First gear of a small drive, on the shaft of a bought motor: 9,120 rpm and up to 7.5 mN m at stall. Needed: 80,000 a year.

All distances run forward from the motor's front face, along its axis. The motor's nose ends at 1.6 mm. The 2 mm shaft ends at 9.5 mm and has a straight knurl from 4.5 to 8.5 mm, 2.04 mm over the crests.

The pinion drives a 24-tooth crown gear at 3:1. The crown's axis crosses the motor's at right angles, at 14.1 mm. Its teeth pass at 7.3 to 8.2 mm, their tips 1.8 mm and their roots 2.8 mm from the motor's axis. In the middle of the crown stands a hub of 2.9 mm radius. On the other side of the motor's axis another gear runs 2.95 mm away. The motor's place along its axis may vary by a few tenths.

At 3:1 with a 24-tooth crown the pinion has 8 teeth. At module 0.5 so few teeth would be undercut, so the profile is shifted outward by 0.4 of a module. The tips come to 5.3 mm, which leaves 0.15 mm to the crown's roots and 0.3 mm to the gear on the other side.

Acetal runs quietly against a plastic crown, and the load is small: 7.5 mN m at a 2 mm radius is under 4 N.

The bore is 1.95 mm, a press fit of 0.09 mm on the knurl's crests. At the tooth roots about 0.6 mm of wall remains, so a 4 mm hub, 2 mm long, backs up the grip at the motor end and stays clear of the nose.

The teeth run from 5.0 to 10.2 mm, at least 2 mm past the crown's on both sides. The motor's exact place then doesn't matter, and the end still clears the crown's hub.

The model, in build123d:

```python
"""Motor pinion, pressed on the knurl. The motor's front face is z = 0 and Z runs back into the motor, so distances forward of that face are negative here. The pinion's teeth reach past the crown's on both sides."""

from collections import namedtuple
from math import acos, cos, hypot, pi, radians, sin, sqrt, tan
from build123d import *

UP = (Align.CENTER, Align.CENTER, Align.MIN)
Gear = namedtuple("Gear", "teeth module shift tip root")
PRESSURE_ANGLE = 20
MOTOR_PINION = Gear(8, 0.5, 0.4, 5.3, 3.1)
PINION_SHOULDER, PINION_FACE, PINION_HUB_D, PINION_HUB_L, PINION_BORE = -5, 5.2, 4, 2, 1.95


def polar(radius, angle):
    return radius * cos(angle), radius * sin(angle)


def base_radius(gear):
    return gear.module * gear.teeth / 2 * cos(radians(PRESSURE_ANGLE))


def half_tooth(gear, radius):
    """Half the angle that an involute tooth takes up at this radius."""
    pressure, there = radians(PRESSURE_ANGLE), acos(min(base_radius(gear) / radius, 1))
    return (pi / 2 + 2 * gear.shift * tan(pressure)) / gear.teeth + tan(pressure) - pressure - tan(there) + there


def root_blend(gear):
    """The radius at which the round root runs into the flank, which is radial under the base circle."""
    base, root = base_radius(gear), gear.root / 2
    gap = pi / gear.teeth - half_tooth(gear, base)
    centre = root / (1 - sin(gap))
    if centre * cos(gap) < base:
        return centre * cos(gap)
    for _ in range(20):
        centre = root + base * (pi / gear.teeth - half_tooth(gear, centre))
    return hypot(base, sqrt(centre**2 - base**2) - (centre - root))


def spur_outline(gear):
    """One tooth lies on +X. The roots are fully rounded."""
    blend, tip = root_blend(gear), gear.tip / 2
    foot = blend if base_radius(gear) - blend < 0.1 else base_radius(gear)
    flank = [(r, half_tooth(gear, r)) for r in (foot, (foot + tip) / 2, tip)]
    step, wide = 2 * pi / gear.teeth, flank[0][1]
    with BuildSketch(mode=Mode.PRIVATE) as outline:
        with BuildLine():
            for at in (k * step for k in range(gear.teeth)):
                for side in (-1, 1):
                    ThreePointArc(*[polar(r, at + side * half) for r, half in flank])
                    if foot > blend:
                        Line(polar(blend, at + side * wide), polar(foot, at + side * wide))
                ThreePointArc(*[polar(tip, at + side * flank[-1][1]) for side in (-1, 0, 1)])
                ThreePointArc(polar(blend, at + wide), polar(gear.root / 2, at + step / 2), polar(blend, at + step - wide))
        make_face()
    return outline.sketch


with BuildPart() as pinion:
    with BuildSketch(Plane.XY.offset(PINION_SHOULDER)):
        add(spur_outline(MOTOR_PINION))
    extrude(amount=-PINION_FACE)
    with Locations((0, 0, PINION_SHOULDER)):
        Cylinder(PINION_HUB_D / 2, PINION_HUB_L, align=UP)
    Hole(PINION_BORE / 2, PINION_FACE - PINION_SHOULDER)

result = pinion.part
```
